A 37.7 kg spraying drone stands on two long skids. One piece, used at the front and again at the rear, has to join both skids to the body.

Datum: centre plane x = 0, ground z = 0.

- Body: flat plate, underside at z = 598.4. The piece is clamped beneath it at x = ±90 over 12 mm, with its axis 12.5 mm below the plate.
- Skid axes: x = ±297, z = 14. From each rises a round plug 12.7 mm across, leaning inward by 10°, between 16 and 46 mm from the skid's axis. A 3 mm pin crosses it fore and aft at 38 mm.
- A 14 mm aluminium cross tube, or rail, runs fore and aft from each leg to the matching leg of the other piece. It is welded to the side of the leg that faces that piece, at z = 163.
- At the rear, a filler spout passes through up to z = 553, for |x| below 30.
- Landing: 480 N upward at each skid, without lasting bend.
- Mud and chemicals. 40 a year.

One bent tube does the whole job: two legs and a level top that runs through both clamps, with no joint where the bending is greatest. That place is the clamp's edge, 201 mm inboard of the skid, where 480 N gives 96 N m. A tube of 18 × 2.5 mm has a section modulus of 417 mm³, so the stress is 231 N/mm², just below the yield of 6061-T6. The margin is thin and wants a drop test.

The bore of 13 mm takes the 12.7 mm plugs with room for glue. Both bends have a 72 mm radius, four times the diameter, and the top's underside at z = 577 clears the spout by 24 mm.

The 3.2 mm pin holes run fore and aft, through the walls that sideways bending of the leg stresses least. A 3 mm vent under each cross tube's end lets hot air out during welding. Those welds soften the tube only low down, where the moment is small. Powder coat follows.

The model, in CadQuery:

```python
"""Hoop. The rails meet it on its -Y side."""

import math
import cadquery as cq

ARM_Z = 622
ARM_H = 40
THRUST_T = 1
END_PLAY = 0.2
PLATE_T, DECK_GAP = 2.5, ARM_H + 2 * THRUST_T + END_PLAY
FLOOR_Z = ARM_Z - DECK_GAP / 2  # top of the lower plate
BELLY_Z = FLOOR_Z - PLATE_T
SKID_X = 297
SKID_Z = 14
HOOP_D = 18
HOOP_WALL = 2.5
HOOP_BEND = 72
SPLAY = 10
SHOE_H = 16
SHOE_PIN = 38
PIN_HOLE = 3.2
RAIL_Z = 163
RAIL_VENT = 3  # in the leg under each end of a rail, lets the hot air out in welding
CLAMP_H = 12
CLAMP_GAP = 1
CLAMP_OUT = CLAMP_H + CLAMP_GAP / 2
HOOP_Z = BELLY_Z - CLAMP_OUT


def cos(degrees):
    return math.cos(math.radians(degrees))


def tan(degrees):
    return math.tan(math.radians(degrees))


def leg_x(z):
    return SKID_X - (z - SKID_Z) * tan(SPLAY)


start = SKID_Z + SHOE_H * cos(SPLAY)
pin_z = SKID_Z + SHOE_PIN * cos(SPLAY)

# each bend turns through 90 - SPLAY degrees
bend = HOOP_BEND * tan((90 - SPLAY) / 2)
bend_z = HOOP_Z - bend * cos(SPLAY)
bend_x = leg_x(HOOP_Z) - bend

path = (
    cq.Workplane("XZ")
    .moveTo(-leg_x(start), start)
    .lineTo(-leg_x(bend_z), bend_z)
    .tangentArcPoint((-bend_x, HOOP_Z), relative=False)
    .lineTo(bend_x, HOOP_Z)
    .tangentArcPoint((leg_x(bend_z), bend_z), relative=False)
    .lineTo(leg_x(start), start)
)

# square to the leg, at the top of the shoe
foot = cq.Plane(
    origin=(-leg_x(start), 0, start),
    xDir=(1, 0, -tan(SPLAY)),
    normal=(tan(SPLAY), 0, 1),
)
hoop = cq.Workplane(foot).circle(HOOP_D / 2).circle(HOOP_D / 2 - HOOP_WALL).sweep(path)

pins = (
    cq.Workplane("XZ")
    .pushPoints([(side * leg_x(pin_z), pin_z) for side in (-1, 1)])
    .circle(PIN_HOLE / 2)
    .extrude(HOOP_D, both=True)
)
vents = (
    cq.Workplane("XZ")
    .pushPoints([(side * leg_x(RAIL_Z), RAIL_Z) for side in (-1, 1)])
    .circle(RAIL_VENT / 2)
    .extrude(HOOP_D)
)

result = hoop.cut(pins).cut(vents)
```
